A servo rotor needs metal at both ends that can be drilled away to balance it. One ring goes at each end of the magnet core, so 20,000 a year.

Datum: shaft axis and the core's end face.

- Shaft seat: knurled, 12.03 mm; the ring is pressed on and must not creep.
- The front ring also lies against a 15 mm shaft shoulder and passes the press force on to it.
- Core 20 mm across; magnets round it reach 22.8 mm and must not be short-circuited magnetically at their ends.
- Axial room: 2.5 mm between core and shoulder at the front; 3.5 mm of seat behind the core at the rear.
- Correction wanted: 0.5 g mm at each end, by holes 2 mm across and at most 1.5 mm deep.
- 9,000 rpm, 120 °C.

Steel at the magnets' ends would lead flux past the air gap, so the ring is brass. C360 is also dense, and turns and drills quickly. A ring turned from bar needs no tooling.

It is 20 mm outside, the same as the core. The bore is 12 mm, 0.03 mm under the knurled seat, and a 0.3 mm chamfer starts it.

That leaves 4 mm between bore and rim, but the shoulder covers the front ring out to radius 7.5. A 2 mm hole in its face on radius 8 would cut into the shoulder, and the shaft stands in the way of the drill chuck, so the holes must go in from the rim. One hole 1.5 mm deep removes 4.7 mm³, or 0.04 g, at a mean radius of 9.25 mm, which corrects 0.37 g mm. Two side by side exceed the 0.5 g mm wanted.

A ring 2.5 mm thick would just fill the room at the front, but it would keep only 0.25 mm of metal on each side of such a hole, which is too thin to drill safely. The rim is therefore 3 mm thick, which leaves 0.5 mm on each side. A recess in the outer face, 15.4 mm across and 0.5 mm deep, takes the shaft's shoulder with 0.2 mm to spare all round, so the ring still measures 2.5 mm between core and shoulder. The holes end at radius 8.5, 0.8 mm outside the recess.

Both rings go on with the flat face against the core. The wrong way round, the front one would hold the core 0.5 mm too far to the rear, so the fitter checks before pressing that the recess faces away from the core.

The part in CadQuery (millimetres):

```python
"""Balance ring; z = 0 lies against the core."""

import cadquery as cq

BALANCE_D, BALANCE_T, BALANCE_EDGE = 20, 2.5, 0.3
BALANCE_RIM_T, BALANCE_RECESS_D = 3, 15.4  # the rim keeps 0.5 on each side of a 2 mm hole, and the recess takes the shaft's shoulder
CORE_BORE = 12


ring = (
    cq.Workplane("XY")
    .circle(BALANCE_D / 2)
    .circle(CORE_BORE / 2)
    .extrude(BALANCE_RIM_T)
    .faces(">Z")
    .workplane()
    .circle(BALANCE_RECESS_D / 2)
    .cutBlind(BALANCE_T - BALANCE_RIM_T)
)
ring = (
    ring.edges("%CIRCLE")
    .filter(lambda e: abs(e.radius() - BALANCE_RECESS_D / 2) > 0.001)
    .chamfer(BALANCE_EDGE)
)

result = ring
```
